A worm gearmotor tilts the throwing head of a ball launcher through a toothed sector. This part is the small gear on the motor's shaft.

- Shaft: 6 mm, 14 mm long, with a flat over its last 11 mm (5.5 mm across the flat).
- Sector: acetal, module 1, 20° pressure angle, 100 teeth to the full circle, 8 mm wide, centred 60 mm from the shaft's axis.
- The head moves through 50° in all.
- Torque: about 0.1 N m while moving; shocks of 0.8 N m as each ball is thrown.
- Little play, since it shows as an aiming error.
- Dry, dusty air, no regular greasing. 3,000 a year.

The 60 mm centre distance and 100-tooth sector leave 20 teeth at module 1, a 5:1 ratio. Brass hobs cleanly and runs well dry against acetal. A shock of 0.8 N m is 80 N at the 10 mm pitch radius, easy for brass teeth 8 mm wide.

For 50° of head travel the pinion turns only 250°. Allowing for the teeth in mesh at both ends, about 80° of its rim is never used. I put the M3 set screw there, straight through the teeth at mid-width. That saves a hub, and the gear is just 8 mm long. Between the 6.02 mm bore and the tooth roots lie 5.7 mm of brass for the thread, and a 6 mm screw on the flat ends below the roots. The teeth are thinned by 0.15 mm for running clearance. A small chamfer at the bore helps it onto the shaft.

The part in build123d (millimetres):

```python
"""Tilt pinion."""

import math
from build123d import *

SLIP = 0.02
MODULE, BACKLASH, GEAR_W = 1, 0.3, 8
PINION_HUB = (14, 5.5)
TILT_PINION = 20
TILT_MOTOR = (46, 32, 25, 14.5, 24.4, 31, 6, 14, 5.5, 10, 33, 18, 3)


def tan(degrees):
    return math.tan(math.radians(degrees))


def polar(r, degrees, about=(0, 0)):
    return about[0] + r * math.cos(math.radians(degrees)), about[1] + r * math.sin(math.radians(degrees))


def edges_of(corners, inset=0.0, z=0.0):
    """Lines and arcs through corners (x, y, radius), anticlockwise, moved inward by inset."""
    if sum(a[0] * b[1] - a[1] * b[0] for a, b in zip(corners, corners[1:] + corners[:1])) < 0:
        corners = corners[::-1]
    points, turns, left = [Vector(c[0], c[1], z) for c in corners], [], lambda v: Vector(-v.Y, v.X)
    for k, c in enumerate(corners):
        come, go = (points[k] - points[k - 1]).normalized(), (points[(k + 1) % len(points)] - points[k]).normalized()
        apex, bend = points[k] + (left(come) + left(go)) * (inset / (1 + come.dot(go))), math.atan2(come.cross(go).Z, come.dot(go))
        r = max(c[2] - math.copysign(1, bend) * inset, 0.3) if len(c) > 2 and c[2] else 0
        reach = r * math.tan(abs(bend) / 2)
        turns.append((apex - come * reach, apex + (go - come).normalized() * (r / math.cos(bend / 2) - r) if r else None, apex + go * reach))
    edges = []
    for (start, middle, end), following in zip(turns, turns[1:] + turns[:1]):
        if middle is not None:
            edges.append(Edge.make_three_point_arc(start, middle, end))
        edges.append(Edge.make_line(end, following[0]))
    return edges


def outline(corners, inset=0.0, z=0.0):
    return Wire(edges_of(corners, inset, z))


def shape(corners, inset=0.0):
    return Face(outline(corners, inset))


def peg(at, z0, z1, d, draft=0.0, on=Plane.XY):
    """A round boss or hole, d across at z0."""
    place, tall = Plane((*at, z0), x_dir=(1, 0, 0), z_dir=(0, 0, z1 - z0)), abs(z1 - z0)
    return on * (Solid.make_cone(d / 2, d / 2 - tall * tan(draft), tall, place) if draft else Solid.make_cylinder(d / 2, tall, place))


def turned(profile):
    """A solid of revolution about z from (radius, z) corners."""
    return Solid.revolve(Plane.XZ * shape(profile), 360, Axis.Z)


def teeth(count, first=0, last=None):
    """Involute teeth at 20 degrees; tooth 0 is centred on +x."""
    pitch = MODULE * count / 2
    base, root, tip = pitch * math.cos(math.radians(20)), pitch - 1.25 * MODULE, pitch + MODULE
    involute = lambda r: math.tan(a := math.acos(min(base / r, 1))) - a
    half = lambda r: math.degrees((math.pi * MODULE / 2 - BACKLASH / 2) / (2 * pitch) + involute(pitch) - involute(r))
    foot, edges = max(base, root), []
    for k in range(first, count if last is None else last + 1):
        point = lambda r, way, k=k: polar(r, k * 360 / count + way * half(r))
        flank = lambda way: [point(r, way) for r in (foot, pitch, tip)]
        edges += [Edge.make_line(point(root, -1), point(foot, -1))] if foot > root else []
        edges += [Edge.make_three_point_arc(*flank(-1)), Edge.make_line(point(tip, -1), point(tip, 1)), Edge.make_three_point_arc(*flank(1)[::-1])]
        edges += [Edge.make_line(point(foot, 1), point(root, 1))] if foot > root else []
        if k != last:
            edges.append(Edge.make_line(point(root, 1), point(root, -1, k + 1)))
    return edges


count = TILT_PINION
shaft = TILT_MOTOR[6]
hub = 0
set_z = GEAR_W / 2
lead_in = 0

with BuildPart() as gear:
    extrude(Face(Wire(teeth(count))), GEAR_W, (0, 0, 1))
    if hub:
        Cylinder(PINION_HUB[0] / 2, hub, align=(Align.CENTER, Align.CENTER, Align.MAX))
    if lead_in:  # the teeth find their way into the sector's
        tip = MODULE * (count / 2 + 1)
        add(turned([(tip - 2 * lead_in, GEAR_W + lead_in), (tip + lead_in, GEAR_W - 2 * lead_in), (tip + lead_in, GEAR_W + lead_in)]), mode=Mode.SUBTRACT)
    Hole((shaft + SLIP) / 2)
    add([peg((0, 0), -hub, 0.4 - hub, shaft + 0.8, 45), peg((0, set_z), 0, MODULE * (count / 2 + 2), 3, on=Plane.YZ)], mode=Mode.SUBTRACT)

result = gear.part
```
